Background: the cabinet doors of an outdoor grill are single skins of 1 mm stainless steel, open at the back, and twist when pulled at a corner. This part closes the back.

Requirements, from the lower front edge of the skin:
- The skin is 362 mm wide inside, between side flanges that reach 24 mm back and run from 3 to 543 mm up, which leaves its corners open. Its bottom flange is 1 mm thick and also 24 deep.
- From 545 mm up, the skin leans back 24 mm over a rise of 38.
- A magnetic catch of 30 N meets the part 13 mm behind the front face, 56 to 70 mm up and 36 mm from the free edge.
- The door must not twist visibly by hand.
- Rain and cleaning water.
- 6,000 a year.

An open tray of 1 mm sheet has hardly any torsional stiffness, about 140 mm⁴ for this skin. Closed by a second sheet 12 mm behind the first, it becomes a flat tube of about 100,000 mm⁴, provided that the seams are welded all round. So each edge of the liner needs a face to weld.

The sides turn back 12 mm against the skin's flanges, the bottom turns back 12 mm on its bottom flange, and the top bends to lie 17 mm along the leaning part.

Stainless 430 resists rain and, unlike 304, draws the magnet, so no separate strike plate is needed. The liner's rear face lies at 13 mm, where the catch stops it.

It is laser-cut from 1 mm sheet and folded on the brake. The side flanges stop short of the corners, so that the folds don't meet: by 3 mm at the bottom, and by 20 at the top, where the skin's own flanges end. Above them each side of the box stays open, up to 11 mm wide and 19 high, and water can get in. It runs out at the two lower corners, so the welds must leave these open.

The model, in FreeCAD:

```python
"""Door liner. The skin's lower front edge is at y = 0, z = 64, and its middle at x = 0."""

import math

import FreeCAD as App
import Part
from FreeCAD import Vector

THIN = 1
SKIRT_Z = 64
DOOR_W = 364
DOOR_T = 24
RECESS_Z = 609
PULL_Z = 647
LINER_Y = 12

rise = PULL_Z - RECESS_Z
slope = math.hypot(DOOR_T, rise)
low = SKIRT_Z + THIN
half = DOOR_W / 2 - THIN
behind = [(y, RECESS_Z + (y * rise - THIN * slope) / DOOR_T) for y in (DOOR_T - 3, LINER_Y)]
(tip_y, tip_z), (_, bend_z) = behind


def edges_across(shape, y):
    """The edges that run across the width at this y."""
    return [
        e for e in shape.Edges
        if all(abs(v.Y - y) < 1e-5 for v in e.Vertexes)
        and abs(e.Vertexes[0].Z - e.Vertexes[-1].Z) < 1e-5
    ]


# the side view, folded across the width
side = [
    *behind,
    (LINER_Y, low),
    (DOOR_T, low),
    (DOOR_T, low + THIN),
    (LINER_Y + THIN, low + THIN),
    (LINER_Y + THIN, bend_z - THIN * DOOR_T / (slope + rise)),
    (tip_y + THIN * rise / slope, tip_z - THIN * DOOR_T / slope),
]
outline = Part.makePolygon([Vector(2 * THIN - half, y, z) for y, z in side + side[:1]])
panel = Part.Face(outline).extrude(Vector(2 * (half - 2 * THIN), 0, 0))
panel = panel.makeFillet(THIN, edges_across(panel, LINER_Y + THIN))  # inside the bends
panel = panel.makeFillet(2 * THIN, edges_across(panel, LINER_Y))  # outside the bends

# a square flange along each side, clear of the bends
first, last = 20, 3
z = low + last
centre = Vector(half - 2 * THIN, LINER_Y + 2 * THIN, z)
lap = Part.makePolygon([
    Vector(half - 2 * THIN, LINER_Y, z),
    Vector(half - 3 * THIN, LINER_Y, z),
    Vector(half - 3 * THIN, LINER_Y + THIN, z),
    Vector(half - 2 * THIN, LINER_Y + THIN, z),
])
inside = Part.makeCircle(THIN, centre, Vector(0, 0, 1), 270, 360)
leg = Part.makePolygon([
    Vector(half - THIN, LINER_Y + 2 * THIN, z),
    Vector(half - THIN, DOOR_T, z),
    Vector(half, DOOR_T, z),
    Vector(half, LINER_Y + 2 * THIN, z),
])
outside = Part.makeCircle(2 * THIN, centre, Vector(0, 0, 1), 270, 360)
section = Part.Wire([*lap.Edges, inside, *leg.Edges, outside])
flange = Part.Face(section).extrude(Vector(0, 0, bend_z - first - low - last))

# welded all round, it closes the door to a box that doesn't twist
liner = panel.multiFuse([flange, flange.mirror(Vector(0, 0, 0), Vector(1, 0, 0))]).removeSplitter()

result = liner
Part.show(result)
```
